Two tools under a cleaning robot move up and down, each guided by two upright rods. A rod hangs from a steel base plate through a 6.1 mm hole; a 3 mm washer under the plate puts the rod's upper face 147 mm above the floor. A dry polymer bearing, 55 mm long with a 10.08 mm bore, slides on it between 49 and 142 above the floor. Below, a washer with a 6.4 mm bore, its top face 46 above the floor, must stay fixed to the rod to stop the tool's carriage. Drag at floor level reaches 18 N per rod in work, and 71 N when a tool snags with the wheels at rated torque. Dirty water and detergent run over it. The yearly need is 16,000, four on each robot.

Dirty water with detergent would rust plated steel and wear the bearing, so the rod is stainless 316, turned from 10 mm bar. The bearing's bore sets the diameter, and the two washers set the length: 147 − 46 = 101 mm.

Both ends need a fastening that leaves the full diameter free for the bearing to slip on. An M6 thread, 15 mm deep, in each end does that. The same hole at both ends means the rod cannot go in upside down.

A snag bends the rod most at its upper end: 71 N × 147 mm = 10.4 N m. There the thread leaves a tube of 10 by 6 mm, with a section modulus of 85 mm³, so the stress is 122 MPa. Soft 316 yields at about 200 MPa. Chamfers of 0.5 mm at both ends keep the rod from shaving the polymer when the bearing is pushed on.

The part in FreeCAD (millimetres):

```python
"""Guide rod, upright as it hangs. z = 0 is its lower face, 46 above the floor."""

import FreeCAD as App
import Part
from FreeCAD import Vector

Z = Vector(0, 0, 1)
BASE_Z = 150
OVERTRAVEL = (5, 8)
HOOD_Z = 54
ROD_D = 10
ROD_THREAD = (6, 15)
PAD_T = 3
ROD_Z = (HOOD_Z - OVERTRAVEL[1], BASE_Z - PAD_T)


def holes(places, way, d, depth):
    return [Part.makeCylinder(d / 2, depth, Vector(*p), way) for p in places]


length, r = ROD_Z[1] - ROD_Z[0], ROD_D / 2
p = Part.makeCylinder(r, length)
p = p.makeChamfer(0.5, [e for e in p.Edges if isinstance(e.Curve, Part.Circle)])
p = p.cut(holes([(0, 0, 0)], Z, *ROD_THREAD))
p = p.cut(holes([(0, 0, length)], -Z, *ROD_THREAD))

result = p
Part.show(result)
```
